This housing forms the rear half of a robot's forearm. Datum: elbow axis (y), x ahead, z up.
- Elbow reducer: face y −95, seat 270, sixteen M12 on 298. A shaft seal 50 × 72 × 8 behind it, from y −58, keeps its oil in.
- Elbow motor: face y 115, spigot 180, four M12 on 215.
- Wrist shafts: along x at z −55, in 80 × 13 bearings with faces at x −135 and 580.
- Motor plate: x −195, 484 × 180, eight M8 at y ±77, and ±76 and ±222 from the shafts' level.
- Front neck: x 600, spigot 186, sixteen M8 on 214.
- Valve deck: z 196, M10 at x −165, 40, 200.
- Belt access: far side, y 92, x −164, z 97 and −207. Lids 116 high and 56 wide, each on four M5 at 102 × 40.
- Two 90 mm buffers, each on two M6: radius 215, y −115, struck at 42° and 102° from upright; 150 kN in a crash.
- Zeroing notch: 10 mm plug, radius 214, 72°, y −161.

Elbow torque peaks at 9 kN m. Keep it light and dust-tight. 300 a year.

A hollow, light shape with faces on five sides suits a sand casting in A356 with a core package. Pads get 3 mm of stock for milling.

The skin starts as a box 484 mm high, to suit the motor plate, and eases into a round neck 230 mm across. Walls are mostly 15 mm, and 26 mm round the belt room, where the plate's screws go in. A barrel 332 mm across surrounds the elbow reducer, with the motor's boss opposite.

Two cross walls carry the shaft bearings. The rear one also closes off a belt room 62 mm deep, which two windows of 84 × 40 mm open to the far side.

The buffers' backs face each other, so one solid wedge between them serves as abutment for both, and the notch plug sits in its middle. The buffers' seats and the wedge's end faces have 3 mm of stock too, and are milled to y −115 and to 90 mm behind the struck faces. Left as cast, they could leave a gap behind a buffer. Its two M6 screws would then take the elbow's peak torque, 9 kN m / 0.215 m = 42 kN, and in class 10.9 they shear at about 25 kN. Each buffer is pushed against the wedge before its screws are tightened. The reducer and neck seats have chamfered mouths, and the reducer's has a step for an O-ring.

The part in build123d (millimetres):

```python
"""Forearm housing. A3 is the elbow axis; A4 runs along the wrist shafts."""

import math
from bisect import bisect
from collections import namedtuple
from functools import cache
from itertools import accumulate
from build123d import *

FOREARM_DROP = 55
WORLD = Location()
X, Y, Z = Vector(1, 0, 0), Vector(0, 1, 0), Vector(0, 0, 1)
STOCK = 3  # machining stock on castings
LEAD_IN = 0.5  # chamfer on seats and shaft ends
PITCH = {3: 0.5, 4: 0.7, 5: 0.8, 6: 1, 8: 1.25, 10: 1.5, 12: 1.75, 16: 2, 20: 2.5, 24: 3}
CLEARANCE = {3: 3.4, 4: 4.5, 5: 5.5, 6: 6.6, 8: 9, 10: 11, 12: 13.5, 16: 17.5, 24: 26}
BEARING_FIT = 0.02  # a ball bearing's seat in aluminium, which widens when warm, is so much under size; in steel it is J7
CORD, GLANDS = 3, {2: (2.7, 1.5), 3: (4, 2.3)}  # O-rings between flanges: the usual cord, and each cord's width and depth of seat
Holes = namedtuple("Holes", "at way d depth pitch through reamed", defaults=(0, False, False))
Bore = namedtuple("Bore", "at way d depth core fit", defaults=(0, False))
Pocket = namedtuple("Pocket", "at length width r depth")


def place(at, way, x_dir=None):
    """A place whose z axis points along way."""
    return Plane(at, x_dir or (Z if abs(Vector(way).normalized().X) > 0.99 else X - Vector(way) * (X.dot(way) / way.dot(way))), way).location


def point(frame, *xyz):
    return (frame * Pos(*xyz)).position


def heading(frame, way=Z):
    return point(frame, way) - frame.position


def polar(r, angle, z=0):
    return Vector(r * math.cos(math.radians(angle)), r * math.sin(math.radians(angle)), z)


def dial(r, angle, y=0):
    """A point in the arm's plane, at an angle from straight up toward the front."""
    return Vector(r * math.sin(math.radians(angle)), y, r * math.cos(math.radians(angle)))


def ring(frame, pcd, count, z=0, start=0):
    return [point(frame, polar(pcd / 2, start + 360 * k / count, z)) for k in range(count)]


def corners(frame, x, y, z=0):
    return [point(frame, i * x, j * y, z) for i, j in ((1, 1), (-1, 1), (-1, -1), (1, -1))]


def tapped(at, way, m, depth, through=False):
    return Holes([Vector(p) for p in at], way, m, depth, PITCH[m], through)


def clear(at, way, m, depth):
    return Holes([Vector(p) for p in at], way, CLEARANCE[m], depth, 0, True)


def sealed_seat(at, way, d, depth, cord=CORD):
    """The seat of a reducer's case, with a step at its mouth for an O-ring."""
    wide, deep = GLANDS[cord]
    return [Bore(at, way, d + 2 * wide, deep, d - 8), Bore(Vector(at) - way * deep, way, d, depth - deep, d - 8, True)]


BUFFER_L, BUFFER_W, BUFFER_T, BUFFER_FOOT = 78, 70, 40, 12
BUFFER_BACK = BUFFER_L + BUFFER_FOOT
ABUTMENT_H = 43
BUFFER_HOLES = [clear([(BUFFER_L + BUFFER_FOOT / 2, side * 20, BUFFER_T) for side in (-1, 1)], Z, 6, BUFFER_T)]
STOP_Y = -115
A3_OVERRUN = 2


def buffer_screws(places):
    return tapped([point(b, p.X, p.Y, 0) for b in places for p in BUFFER_HOLES[0].at], -Y, 6, 13)


NOTCH_D = 10
NOTCH_L = 14


def notch_hole(notch, proud):
    return Holes([point(notch, 0, 0, -proud)], heading(notch), NOTCH_D, NOTCH_L - proud, reamed=True)


Reducer = namedtuple("Reducer", "flange_d d height front back case_pcd case_bolts case_m carrier_d carrier_pcd group spread carrier_m through bore race pins ratio rated kg")
A2_GEAR = Reducer(420, 360, 125, 55, 90, 392, 20, 16, 320, 282, 5, 18, 16, False, 54, 12, 50, 200, 4900, 76)
A3_GEAR = Reducer(325, 270, 100, 40, 65, 298, 16, 12, 230, 180, 4, 22, 16, False, 54, 12, 40, 201, 3700, 42)
Motor = namedtuple("Motor", "side length cap flange corner spigot pcd m shaft_d shaft_l kw torque amps peak peak_amps kg")
MAIN_MOTOR = Motor(190, 262, 40, 15, 122, 180, 215, 12, 32, 58, 4.9, 26, 14, 70, 38, 26)
SEAL_D = 72
SEAL_W = 8


def case_bolts(g, frame, depth):
    return ring(frame, g.case_pcd, g.case_bolts, -depth)


def motor_bolts(m, frame, z=0):
    return ring(frame, m.pcd, 4, z, 45)


A2_FACE = -70
A3_RANGE = (-209, 65)
LINK_FACE = A2_FACE - A2_GEAR.back
A3_AT = place((0, LINK_FACE, 0), -Y)
A3_STOP_R, A3_LUG_HALF = 215, 11
A3_STRUCK = [(180 - end - way * (A3_LUG_HALF + A3_OVERRUN), -way) for end, way in zip(A3_RANGE, (-1, 1))]
A3_ABUTMENT_ANGLE, A3_GAUGE_R = -sum(A3_RANGE) / 2, 214
A3_NOTCH = place(dial(A3_GAUGE_R, A3_ABUTMENT_ANGLE, STOP_Y - ABUTMENT_H - 3), -Y)
REAR_X = -215
MOTOR_PLATE_T = 20
BULKHEAD_X = -135
SEAM_X = 600
CASE_X = REAR_X + MOTOR_PLATE_T
CASE_H, CASE_W, CASE_CORNER = 484, 180, 24
MOTOR_PITCH = 152
ARM_ROWS = [(-170, -292, 182, 86, 6), (-110, -286, 182, 87, 5.5), (-30, -266, 172, 88, 4.5), (120, -222, 134, 91, 3.4), (270, -186, 88, 98, 2.7), (410, -167, 61, 104, 2.2), (580, -163, 53, 108, 2)]
ARM_WALL, SEAM_R, SEAM_PCD, SEAM_BOLTS, SEAM_SPIGOT = 15, 115, 214, 16, 186
WEB_X, TUBE_BEARING_D, TUBE_BEARING_W = 580, 80, 13  # a web behind the seam carries the drive tubes
BARREL_R, A3_SEAT, A3_MOTOR_Y = 166, LINK_FACE + A3_GEAR.back, 115
A3_FLOOR = LINK_FACE + A3_GEAR.height + 2
SHAFTS = place((0, 0, -FOREARM_DROP), X)  # the axis of A4
A3_MOTOR = place(Y * A3_MOTOR_Y, -Y, Z)
CASE_SCREWS = [Vector(CASE_X, side * 77, z - FOREARM_DROP) for side in (-1, 1) for z in (-222, -76, 76, 222)]
A3_BUFFERS = [place(dial(A3_STOP_R, a, STOP_Y), -Y, dial(1, a + 90 * way)) for a, way in A3_STRUCK]
DECK_Z = 196
DECK_POSTS = (-165, 40, 200)
HATCH_L = 116
HATCH_W = 56
HATCH_WINDOW = (84, 40)
HATCHES = [place((CASE_X + 31, CASE_W / 2 + 2, side * MOTOR_PITCH - FOREARM_DROP), Y, Z) for side in (1, -1)]
HATCH_SCREWS = corners(WORLD, HATCH_L / 2 - 7, HATCH_W / 2 - 8)
ARM_BORES = [
    Bore(Y * (A3_SEAT - STOCK), -Y, 2 * BARREL_R + 1.5, STOCK, A3_GEAR.d - 12), *sealed_seat(Y * A3_SEAT, -Y, A3_GEAR.d, 37),
    Bore(Y * A3_FLOOR, -Y, SEAL_D, SEAL_W, 52, True),
    Bore(Y * (A3_MOTOR_Y + STOCK), Y, 270, STOCK, 168), Bore(Y * A3_MOTOR_Y, Y, MAIN_MOTOR.spigot, 6, 172, True),
    Bore(point(SHAFTS, 0, 0, BULKHEAD_X - STOCK), -X, 90, STOCK, 68), Bore(point(SHAFTS, 0, 0, BULKHEAD_X), -X, TUBE_BEARING_D - BEARING_FIT, TUBE_BEARING_W, 70, True),
    Bore(point(SHAFTS, 0, 0, SEAM_X + STOCK), X, 2 * SEAM_R + 10, STOCK, 170), Bore(point(SHAFTS, 0, 0, SEAM_X), X, SEAM_SPIGOT, 6, 174, True),
    Bore(point(SHAFTS, 0, 0, WEB_X + STOCK), X, 100, STOCK, 68), Bore(point(SHAFTS, 0, 0, WEB_X), X, TUBE_BEARING_D, TUBE_BEARING_W + 1, 70, True),
    *[Bore((x, 0, DECK_Z + STOCK), Z, 64, STOCK) for x in DECK_POSTS],
]
HATCH_LANDS = [Pocket(h * Pos(0, 0, STOCK), HATCH_L + 8, HATCH_W + 8, 10, STOCK) for h in HATCHES]
# One cut mills a buffer's seat and the wedge's end face behind it
BUFFER_LANDS = [Pocket(b * Pos(BUFFER_BACK - 30, 0, ABUTMENT_H + 1), 60, 150, 10, ABUTMENT_H + 1) for b in A3_BUFFERS]
ARM_HOLES = [
    tapped(case_bolts(A3_GEAR, A3_AT, A3_GEAR.back), -Y, 12, 28), tapped(motor_bolts(MAIN_MOTOR, A3_MOTOR), Y, 12, 23), tapped(CASE_SCREWS, -X, 8, 18),
    tapped(ring(SHAFTS, SEAM_PCD, SEAM_BOLTS, SEAM_X), X, 8, 19), buffer_screws(A3_BUFFERS), tapped([(x, 0, DECK_Z) for x in DECK_POSTS], Z, 10, 20),
    notch_hole(A3_NOTCH, 3), tapped([point(h, p) for h in HATCHES for p in HATCH_SCREWS], Y, 5, 13),
]
ON_FOOT = (Align.CENTER, Align.CENTER, Align.MIN)


def side_plane(y):
    """A sketch plane along the arm, with x and z as its axes; it extrudes toward -y."""
    return Plane.XZ.offset(-y)


def boss(at, way, r, length, top_r=None, mode=Mode.ADD):
    with Locations(place(at, way)):
        if top_r is None:
            Cylinder(r, length, align=ON_FOOT, mode=mode)
        else:
            Cone(r, top_r, length, align=ON_FOOT, mode=mode)


def outline(points, radii=0):
    """A polygon with rounded corners."""
    radii = radii if isinstance(radii, list) else [radii] * len(points)
    clockwise = sum((b[0] - a[0]) * (b[1] + a[1]) for a, b in zip(points, points[1:] + points[:1])) > 0
    with BuildSketch() as sketch:
        Polygon(*(points[::-1] if clockwise else points), align=None)
        for p, r in zip(points, radii):
            if r:
                fillet(sketch.vertices().sort_by_distance((*p, 0))[0], r)
    return sketch.sketch


def turned(profile, radii=0, at=WORLD, mode=Mode.ADD):
    """Revolves a list of (radius, z) about z."""
    revolve(at * (Plane.XZ * outline(profile, radii)), Axis(at.position, heading(at)), mode=mode)


def spun(profile):
    return Solid.revolve(Face(Wire.make_polygon([(r, 0, z) for r, z in profile])), 360, Axis.Z)


def drill_size(h):
    return round(h.d - h.pitch + 0.01, 1) if h.pitch else round(h.d - 0.3, 1) if h.reamed else h.d


def drill_depth(h):
    """How deep the drill goes at its full size."""
    return h.depth + (0.5 if h.through else 3 * h.pitch + h.reamed)


def rounded(length, width, r):
    with BuildSketch() as shape:
        SlotOverall(length, width) if 2 * r == width else RectangleRounded(length, width, r)
    return shape.sketch


def machine(bores=(), holes=(), pockets=()):
    """Takes the lands, seats, holes and pockets out of the part that is being built."""
    for p in pockets:
        extrude(p.at * rounded(p.length, p.width, p.r), p.depth, dir=-heading(p.at), mode=Mode.SUBTRACT, clean=False)
    for b in bores:
        r, c = b.d / 2, LEAD_IN * b.fit
        add(place(b.at, b.way) * spun([(0, -b.depth), (r, -b.depth), *([(r, -c)] if c else []), (r + c, 0), (0, 0)]), mode=Mode.SUBTRACT, clean=False)
    for h in holes:
        r, core, deep = h.d / 2, drill_size(h) / 2, drill_depth(h)
        tip = [(0, -deep), (r, -deep)] if h.through else [(0, -deep - 0.6 * core), (core, -deep), *([(core, -h.depth), (r, -h.depth)] if core < r else [])]
        add([place(p, h.way) * spun([*tip, (r, 0.5), (0, 0.5)]) for p in h.at], mode=Mode.SUBTRACT, clean=False)


def section(x, y0, y1, z0, z1, above, below, mid, draft):
    """A superellipse across x, widest at height mid; above and below: 2 is an ellipse, 6 nearly square."""
    y, half, edges = (y0 + y1) / 2, (y1 - y0) / 2, []
    for high, power in ((z1 - mid, above), (z0 - mid, below)):
        lean = math.tan(math.radians(draft)) * abs(high)
        turns = [k * math.pi / 400 for k in range(401)]
        rise = [abs(math.sin(t)) ** (2 / power) if 0 < k < 400 else 0 for k, t in enumerate(turns)]
        fine = [(y + (half - lean * r) * math.copysign(abs(math.cos(t)) ** (2 / power), math.cos(t)), mid + high * r) for t, r in zip(turns, rise)]
        run = [0, *accumulate(math.dist(a, b) for a, b in zip(fine, fine[1:]))]
        spots = [(bisect(run, s := run[-1] * k / 16) - 1, s) for k in range(1, 16)]
        inner = [[a + (b - a) * (s - run[i]) / (run[i + 1] - run[i]) for a, b in zip(fine[i], fine[i + 1])] for i, s in spots]
        ways = [Vector(0, -lean, way * high).normalized() * (run[-1] / 16) for way in (1, -1)]
        edges.append(Edge.make_spline([Vector(x, *p) for p in (fine[0], *inner, fine[-1])], ways, parameters=list(range(17)), scale=False))
    return Wire(edges)


def lofted(rows, plane, draft=0.0, count=14):
    """A smooth solid along the plane's x through rows (x, y0, y1, z0, z1, above, below, mid), eased so that it never overshoots them."""
    steps = [math.hypot(b[0] - a[0], max(abs(v - u) for u, v in zip(a[1:5], b[1:5]))) for a, b in zip(rows, rows[1:])]
    rates = [[(v - u) / h for u, v in zip(a, b)] for a, b, h in zip(rows, rows[1:], steps)]
    slopes = [rates[0], *([2 * p * q / (p + q) if p * q > 0 else 0 for p, q in zip(a, b)] for a, b in zip(rates, rates[1:])), rates[-1]]
    wires = []
    for i in range(count):
        s, k = i * sum(steps) / (count - 1), 0
        while k < len(steps) - 1 and s > steps[k]:
            s, k = s - steps[k], k + 1
        t, h = s / steps[k], steps[k]
        row = [(1 + 2 * t) * (1 - t) ** 2 * a + t * (1 - t) ** 2 * h * p + t * t * (3 - 2 * t) * b + t * t * (t - 1) * h * q for a, b, p, q in zip(rows[k], rows[k + 1], slopes[k], slopes[k + 1])]
        wires.append(plane * section(*row, draft))
    return Solid.make_loft(wires)


def slab(sketch, y0, y1, edge=0):
    """A plate along the arm from y0 to y1, with rounded edges."""
    with BuildPart() as plate:
        extrude(side_plane(max(y0, y1)) * sketch, abs(y1 - y0), dir=-Y)
        if edge:
            fillet(plate.edges().group_by(Axis.Y)[0] + plate.edges().group_by(Axis.Y)[-1], edge)
    return plate.part


def arm_rows(wall=0):
    return [(x, z0 + wall, z1 - wall, wall - half, half - wall, n, n, 0) for x, z0, z1, half, n in ARM_ROWS]


def case_outline(inset=0):
    with BuildSketch() as case:
        RectangleRounded(CASE_H - 2 * inset, CASE_W - 2 * inset, CASE_CORNER)
    return case.sketch


@cache
def arm_outside():
    with BuildPart() as arm:
        add(lofted(arm_rows(), Plane.XZ, draft=1.5))
        extrude(SHAFTS * Pos(0, 0, CASE_X - STOCK) * case_outline(), 40)
        turned([(0, SEAM_X - 60), (SEAM_R - 12, SEAM_X - 60), (SEAM_R, SEAM_X - 32), (SEAM_R, SEAM_X + STOCK), (0, SEAM_X + STOCK)], [0, 0, 20, 0, 0], SHAFTS)
        # barrel of the A3 reducer, and the motor's boss opposite
        turned([(0, A3_SEAT - STOCK), (BARREL_R, A3_SEAT - STOCK), (BARREL_R, 25), (0, 25)], [0, 0, 20, 0], place((0, 0, 0), Y, dial(1, 200)))
        boss(Y * 40, Y, 136, A3_MOTOR_Y + STOCK - 40, 128)
        # one wedge is the abutment of both A3 buffers; its end faces and their seats have stock
        seat = STOP_Y - STOCK
        for along, wide, y0, y1 in ((BUFFER_L - 8, BUFFER_W / 2 + 4, seat, -10), (BUFFER_BACK - STOCK, BUFFER_W / 2, STOP_Y - ABUTMENT_H, seat)):
            inner = A3_STOP_R - wide - 30 * (y0 == seat)
            wedge = [dial(r, a) + dial(along, a + 90 * way) for a, way in A3_STRUCK for r in (inner, A3_STOP_R + wide)[::way]]
            add(slab(outline([(p.X, p.Z) for p in wedge], 4), y0, y1))
        for h in HATCHES:
            extrude(h * Pos(0, 0, STOCK) * rounded(HATCH_L + 4, HATCH_W + 4, 9), 30, dir=-Y)
        for x in DECK_POSTS:
            with Locations((x, 0, 80)):
                Cone(34 if x > 0 else 27, 24, DECK_Z + STOCK - 80, rotation=(0, 0, 60), align=ON_FOOT)
        boss(Y * (A3_SEAT - STOCK), -Y, BARREL_R + 1, 20 + STOCK, mode=Mode.SUBTRACT)
        boss(Y * (A3_SEAT - STOCK), Y, A3_GEAR.d / 2 - 2.5, A3_FLOOR - A3_SEAT + STOCK, A3_GEAR.d / 2 - 4, Mode.SUBTRACT)
    return arm.part


@cache
def arm_room():
    """Belt case, shaft room and their openings."""
    with BuildPart() as room:
        add(lofted(arm_rows(ARM_WALL), Plane.XZ, count=9))
        split(bisect_by=Plane.YZ.offset(BULKHEAD_X + 22))
        split(bisect_by=Plane.YZ.offset(WEB_X - 19), keep=Keep.BOTTOM)
        extrude(SHAFTS * Pos(0, 0, CASE_X - 20) * case_outline(26), BULKHEAD_X - CASE_X + 22)
        boss(point(SHAFTS, 0, 0, BULKHEAD_X - STOCK), X, 44, 10, mode=Mode.SUBTRACT)
        boss(point(SHAFTS, 0, 0, BULKHEAD_X - 10), X, 36, 50)
        boss(point(SHAFTS, 0, 0, SEAM_X - 60), X, 36, 60)
        boss(point(SHAFTS, 0, 0, WEB_X + STOCK), X, 88, 40)
        for h in HATCHES:
            extrude(h * Pos(0, 0, STOCK) * rounded(*HATCH_WINDOW, 10), 40, dir=-Y)
        boss(Y * (A3_FLOOR + 12), -Y, BARREL_R - 3, 60, mode=Mode.SUBTRACT)
        boss(Y * (A3_MOTOR_Y - 36), Y, 124, 40, mode=Mode.SUBTRACT)
        boss(Y * 40, Y, 87, A3_MOTOR_Y - 20)
        boss(Y * -30, -Y, 28, 40)
    return room.part


@cache
def make_forearm_housing():
    with BuildPart() as arm:
        add(arm_outside() - arm_room(), clean=False)
        split(bisect_by=Plane.YZ.offset(CASE_X))
        machine(ARM_BORES, ARM_HOLES, HATCH_LANDS + BUFFER_LANDS)
    return arm.part


result = make_forearm_housing()
```
